The mains controls of a wheeled machine must not be hit when it is backed against a wall. This part sets them back into the machine's rear wall.

Positions are (x, y) in mm from the centre of the wall opening, seen from outside, x to the right:

- Opening 290 by 150 mm, in a wall 1.5 mm thick.
- Stop button M22 at (0, 30); buzzer M22 at (−65, 30).
- Cable gland M16 at (−115, −42); breaker M12 at (−65, −42); switch M12 at (−10, −42).
- M5 press-in earth stud, 5 mm hole, at (−115, 30).
- Earth bar behind, on two M4 press-in studs, 4 mm holes, at (30, −50) and (126, −50).
- A remote and a door sensor are stowed at (70, 20) and (118, 20), held only by their magnets.
- The tallest fitting stands 28 mm from its mounting face. No fitting may reach the wall's outer plane.
- The part may reach 45 mm into the machine.
- One per machine, 50 a year.

The magnets settle the material: the back has to be steel. A pan folded from 1.5 mm DC01 does it, laser cut with all its holes and given four 90 degree folds, the short sides first. No press tool is needed.

The sides end against the inner face of the wall, and the pan measures 290 by 150 mm inside, so they line up with the opening. Its overall depth is 36 mm. With the wall's 1.5 mm in front and the back's 1.5 mm taken off, the mounting face lies 36 mm behind the wall's outer plane. The tallest fitting then ends 8 mm short of that plane.

The mains cord needs more room. It is 9 mm thick and leaves the gland straight out, 25 mm from the mounting face, so a machine backed flat against a wall would leave it 11 mm for a bend that needs 45 mm: the cord's thickness and an inside radius of four times that. Even a pan 45 mm deep would leave only 20 mm. So the rear wall's designer is asked for two hard rubber buffers, 30 mm in diameter and 35 mm high, at (−175, 0) and (175, 0). They hold the machine off a wall and leave the cord 46 mm, and they stand clear of the pan's sides.

The inside fold radius is 1.5 mm, which keeps nearly the whole back flat for nuts and flanges. The folds stop short of each other at the corners, and these seams are welded shut. Fittings get 22.5, 16.4 and 12.4 mm holes.

CAD program (FreeCAD, mm):

```python
"""Control recess. z = 0 is the face of the back towards the machine's inside, and z points out of the machine.

Places are (x, height above the floor); the centre of the wall opening is at height RECESS_Z.
"""

import math

import FreeCAD as App
import Part
from FreeCAD import Vector

WALL_T = 1.5
RECESS, RECESS_Z, RECESS_DEPTH, RECESS_R = (290, 150), 360, 36, 1.5
STOP_AT = (0, 390)
SOUNDER_AT = (-65, 390)
EARTH_AT = (-115, 390)
GLAND_AT, BREAKER_AT, SWITCH_AT, EARTH_BAR_AT = (-115, 318), (-65, 318), (-10, 318), (78, 310)
EARTH_BAR_HOLES = 96
CLEAR = {3: 3.4, 4: 4.5, 5: 5.5, 6: 6.6, 8: 9, 12: 12.4, 16: 16.4, 22: 22.5}
EARTH_HOLE = 5


def around(angle, radius=0, z=0):
    """A place at an angle about the pan's axis, with x pointing outward."""
    turn = App.Rotation(Vector(0, 0, 1), angle)
    return App.Placement(turn.multVec(Vector(radius, 0, z)), turn)


EARTH_BAR_SPOTS = [(EARTH_BAR_AT[0] + s * EARTH_BAR_HOLES / 2, EARTH_BAR_AT[1]) for s in (-1, 1)]
RECESS_HOLES = [(STOP_AT, CLEAR[22]), (SOUNDER_AT, CLEAR[22]), (GLAND_AT, CLEAR[16]), (BREAKER_AT, CLEAR[12]), (SWITCH_AT, CLEAR[12]), (EARTH_AT, EARTH_HOLE),
                *[(spot, 4) for spot in EARTH_BAR_SPOTS]]


def recess_back():
    """The flat back of the control recess, between its four folds."""
    width, height = (size - 2 * RECESS_R for size in RECESS)
    back = Part.makeBox(width, height, WALL_T, Vector(-width / 2, -height / 2, 0))
    holes = [Part.makeCylinder(d / 2, WALL_T + 2, Vector(along, z - RECESS_Z, -1))
             for (along, z), d in RECESS_HOLES]
    return back.cut(holes)


RECESS_FLANGE = RECESS_DEPTH - WALL_T - RECESS_R


def fold(length):
    """A bend and its flange, with the axis of the bend along y through the origin."""
    inner, outer = RECESS_R, RECESS_R + WALL_T
    c = math.sqrt(0.5)
    y = -length / 2
    p1, p2 = Vector(0, y, -outer), Vector(outer, y, 0)
    p3, p4 = Vector(outer, y, RECESS_FLANGE), Vector(inner, y, RECESS_FLANGE)
    p5, p6 = Vector(inner, y, 0), Vector(0, y, -inner)
    profile = Part.Wire([
        Part.Arc(p1, Vector(outer * c, y, -outer * c), p2).toShape(),
        Part.LineSegment(p2, p3).toShape(),
        Part.LineSegment(p3, p4).toShape(),
        Part.LineSegment(p4, p5).toShape(),
        Part.Arc(p5, Vector(inner * c, y, -inner * c), p6).toShape(),
        Part.LineSegment(p6, p1).toShape(),
    ])
    return Part.Face(profile).extrude(Vector(0, length, 0))


folds = []
for angle in range(0, 360, 90):
    reach, length = (size - 2 * RECESS_R for size in (RECESS[::-1] if angle % 180 else RECESS))
    folds.append(fold(length).transformed(around(angle, reach / 2, WALL_T + RECESS_R).toMatrix()))

pan = recess_back().multiFuse(folds).removeSplitter()

result = pan
Part.show(result)
```
